Give our little solar robot a face. The head sits on a neck with a shoulder, which is the datum. A solid peg, 3.2 mm in diameter, rises 4.7 mm from it on the vertical neck axis. The chest's top is 2.4 mm below the shoulder.

Behind it stands a fork, 10 mm wide, whose front is 6.8 mm behind the neck axis and which rises past the head. The panel and its terminals swing overhead, so stay below 18 mm.

A child should be able to turn the head at least 15° each way, and it must stay there. It comes off upwards with 10 to 20 N. Keep it light, because the robot stands only just behind its tipping point. No sharp edges. 200,000 a year.

The fork limits the depth. A flat oval of 19.8 × 13 × 7.4 mm reaches 6.5 mm behind the neck axis and leaves 0.3 mm to the fork. It turns about 17° each way before it touches. One round eye, 6.1 mm across, stands 3 mm out in front.

The shell is an ABS moulding parted round its equator. It is cored from below, eye included, for low weight and even walls. Cored straight down, the shell's lower rim would be a sharp edge of 56 to 66°, and the slot under the eye would have edges of about 60°. So both mouths turn outward along a radius of 0.3 mm, in short flats. The edges left there are of 110° or more; only the two inner corners, where the slot opens into the shell, are about square.

A boss 7 mm across comes down to 0.1 mm above the neck's shoulder. Its socket guides the peg with 0.12 mm of play, and three ribs, 0.08 mm tight, grip near its tip. They should let go at about 15 N, which gives 15 × 1.6 mm = 24 mN m against turning; both need a test. A narrower hole, 2 mm across, goes on above the peg to thin the lump under the crown. The ring round it is still 2.5 mm thick, under a crown of 1.5 mm, so the crown can sink there. A boss 5.8 mm across would still leave 1.9 mm there, so the hole must change too: the socket should go on to the crown at its full 3.3 mm, with its three ribs, 0.8 mm thick, meeting on the axis above the peg to stop it. The ring is then 1.2 to 1.3 mm thick all the way up, less than the crown. The first mouldings must show whether a mark remains, and whether the thinner boss still holds with 10 to 20 N. The model still has the 7 mm boss and the 2 mm hole.

The model, in FreeCAD:

```python
"""Head, from its middle, which lies on the neck axis, 5.5 mm above the neck's shoulder. z points up, and the face looks toward -y.
HEAD_Z and SHOULDER_Z are the heights of the head's middle and of the arms' axis above the floor; NECK_TOP is the peg's tip above the arms' axis."""

import math

import FreeCAD as App
import Part
from FreeCAD import Vector

DRAFT = 1  # degrees, on faces along a mould's pull
TIGHT = 0.08  # interference of moulded pegs that are gripped on ribs or on a short band
LEAD_IN = 0.3
CLOSE_PLAY = 0.12  # play on the diameter, in the mouths of sockets
SHOULDER_Z = 48.6
TORSO_WALL = 1.3
PEG_GRIP_L = 1
NECK_TOP = 14.9
NECK_PEG_D = 3.2
HEAD_Z = 64.3
HEAD_W, HEAD_DEPTH, HEAD_H = 19.8, 13, 7.4
EYE_D, EYE_FRONT, EYE_EDGE, EYE_BLEND = 6.1, -9.5, 0.9, 0.5
HEAD_BOSS_D, HEAD_BOSS_BOTTOM = 7, -5.4
ORIGIN, Z_AXIS = Vector(0, 0, 0), Vector(0, 0, 1)


def span(x0, x1, y0, y1, z):
    """A rectangle between those bounds, at height z."""
    return Part.makePolygon([Vector(x0, y0, z), Vector(x1, y0, z), Vector(x1, y1, z), Vector(x0, y1, z), Vector(x0, y0, z)])


def ellipse(x_radius, y_radius, z):
    """An ellipse around the z axis, at height z. x_radius is the larger one."""
    return Part.Wire(Part.Ellipse(Vector(0, 0, z), x_radius, y_radius).toShape())


def turned(points):
    """A solid of revolution around the z axis, from (radius, z) points."""
    corners = [Vector(x, 0, z) for x, z in points]
    return Part.Face(Part.makePolygon(corners + corners[:1])).revolve(ORIGIN, Z_AXIS, 360)


def bore_cutter(d, z0, z1, mouths):
    """A bore from z0 to z1 with a lead-in at the heights listed in mouths."""
    lead = min(LEAD_IN, d / 6)
    start = [(d / 2 + lead, z0), (d / 2, z0 + lead)] if z0 in mouths else [(d / 2, z0)]
    end = [(d / 2, z1 - lead), (d / 2 + lead, z1)] if z1 in mouths else [(d / 2, z1)]
    return turned([(0, z0), *start, *end, (0, z1)])


def gripping_bore(d, mouth, floor, grip_l):
    """A socket for a solid pin of diameter d. It guides with play; over the last grip_l three narrow ribs are TIGHT on the pin.
    They bed in, so that the grip varies little with the sizes. One rib lies toward -y."""
    r, crest, ramp = (d + CLOSE_PLAY) / 2, (d - TIGHT) / 2, 0.6
    ring = turned([(crest, floor), (crest, floor - grip_l), (r + 0.05, floor - grip_l - ramp), (r + 0.05, floor)])
    bore = bore_cutter(2 * r, mouth, floor, [mouth])
    for angle in (-90, 30, 150):
        sector = Part.makeBox(r, d / 4, floor - mouth, Vector(r / 2, -d / 8, mouth))
        bore = bore.cut(ring.common(sector.rotated(ORIGIN, Z_AXIS, angle)))
    return bore


def ellipsoid(width, depth, height):
    matrix = App.Matrix()
    matrix.scale(Vector(width, depth, height))
    # The seam lies at the back, away from the eye
    return Part.makeSphere(0.5).rotated(ORIGIN, Z_AXIS, 90).transformGeometry(matrix)


wall = TORSO_WALL
seat = SHOULDER_Z + NECK_TOP - HEAD_Z

eye = Part.makeCylinder(EYE_D / 2, -2 - EYE_FRONT, Vector(0, EYE_FRONT, 0), Vector(0, 1, 0))
eye = eye.makeFillet(EYE_EDGE, [e for e in eye.Edges if e.CenterOfMass.y < EYE_FRONT + 0.01])

# The room is cored from below
# At the mouth the core turns outward along a radius of 0.3, in flats, so that the shell's rim isn't sharp
sections = [
    ellipse(HEAD_W / 2 - wall - 0.82 + out, HEAD_DEPTH / 2 - wall - 0.12 + out, z)
    for z, out in ((HEAD_BOSS_BOTTOM, 3.9), (-2.09, 0.6), (-2.01, 0.15), (-1.9, 0.04), (-1.75, 0))
]
sections.append(ellipse(HEAD_W / 2 - wall - 0.9, HEAD_DEPTH / 2 - wall - 0.2, 0.6))
sections.append(ellipse(HEAD_W / 2 - wall - 3.4, HEAD_DEPTH / 2 - wall - 1.4, 1.9))
room = Part.makeLoft(sections, True, True)
# The slot in the eye: its sides turn outward in the same way, and its front end is bevelled
slot = Part.makeLoft([
    span(-1.44 - out, 1.44 + out, EYE_FRONT + wall + 0.26 - ahead, -HEAD_BOSS_D / 2 + 0.5, z)
    for z, out, ahead in ((-3.5, 0.6, 0.83), (-2.5, 0.6, 0.08), (-2.42, 0.15, 0.02), (-2.31, 0.04, 0.01), (-2.16, 0, 0), (1.2, -0.06, -0.06))
], True, True)
room = room.fuse(slot)

head = ellipsoid(HEAD_W, HEAD_DEPTH, HEAD_H).fuse(eye)
# The curve where the eye meets the ellipsoid
head = head.makeFillet(EYE_BLEND, [
    e for e in head.Edges if -HEAD_DEPTH / 2 < e.CenterOfMass.y < -3 and type(e.Curve) is not Part.Line
])
head = head.cut(room)

boss_h = 2.2 - HEAD_BOSS_BOTTOM
boss_top_r = HEAD_BOSS_D / 2 + boss_h * math.tan(math.radians(DRAFT * 0.6))
boss = Part.makeCone(HEAD_BOSS_D / 2, boss_top_r, boss_h, Vector(0, 0, HEAD_BOSS_BOTTOM))
boss = boss.makeFillet(0.3, [e for e in boss.Edges if e.CenterOfMass.z < HEAD_BOSS_BOTTOM + 0.01])
head = head.fuse(boss)

head = head.cut(gripping_bore(NECK_PEG_D, HEAD_BOSS_BOTTOM, seat, PEG_GRIP_L))
head = head.cut(Part.makeCylinder(NECK_PEG_D / 2 - 0.6, HEAD_H / 2 - wall - 0.2 - seat, Vector(0, 0, seat)))

result = head
Part.show(result)
```
